This part closes one open side of a small liquid cell and lets light through at right angles to its face. Heights are from the holder's floor, distances from the cell's upright axis.

It lies against a flat U-shaped frame of fused silica whose face is 5 mm from the axis. The frame's uprights run from 5 to 6.25 mm on either side of centre, and its foot is 1.25 mm high. A silica block, 12.5 mm square, sits on top with its underside at 40 mm. The holder needs the finished cell 12.5 mm square.

Beams up to 8 mm across pass at heights of 8.5, 15 and 20 mm. One window must pass 87% from 220 to 2,200 nm. The contents are water, ethanol, acetone or hexane at up to 0.09 MPa. The seam must stand all of them without adding anything to the sample. Each cell takes two, so 10,000 a year.

Far-UV fused silica passes the band: two surfaces at about 4.4% reflection each leave 91% at 220 nm. It also matches the frame's expansion, so the window can be fused on without cement.

The neighbours give a plate 12.5 x 40 x 1.25 mm. It covers the frame's edges instead of fitting between them, so its width is not a fitted size and the seams stay outside the central 10 mm. Across that span, clamped at the edges, 0.09 MPa gives 0.09 x 10²/(2 x 1.25²) = 2.9 MPa, which silica bears for good.

I dice it from sheet and polish only the inner face before fusing; the outer face is finished with the whole cell.

Bevels of 0.2 mm run along the outer face's two long edges and its foot, and up the two short corners at the foot, against chipping. The top edges and the inner long edges stay sharp, because they border seams.

The model, in build123d:

```python
"""Wide window. Lies on its inner face, its foot at y = 0; covers one open side of the U."""

from build123d import *

SIDE = 12.5
HEIGHT = 45
PATH = 10  # both light paths
WALL = (SIDE - PATH) / 2
BLOCK_H = 5
WINDOW_H = HEIGHT - BLOCK_H
BEVEL = 0.2  # on the cell's outer edges, against chipping

with BuildPart() as window:
    with BuildSketch():
        Rectangle(SIDE, WINDOW_H, align=(Align.CENTER, Align.MIN))
    extrude(amount=WALL)
    outer = window.edges().group_by(Axis.Z)[-1].sort_by(Axis.Y)[:-1]
    foot = window.edges().filter_by(Axis.Z).group_by(Axis.Y)[0]
    chamfer(outer + foot, BEVEL)

result = window.part
```
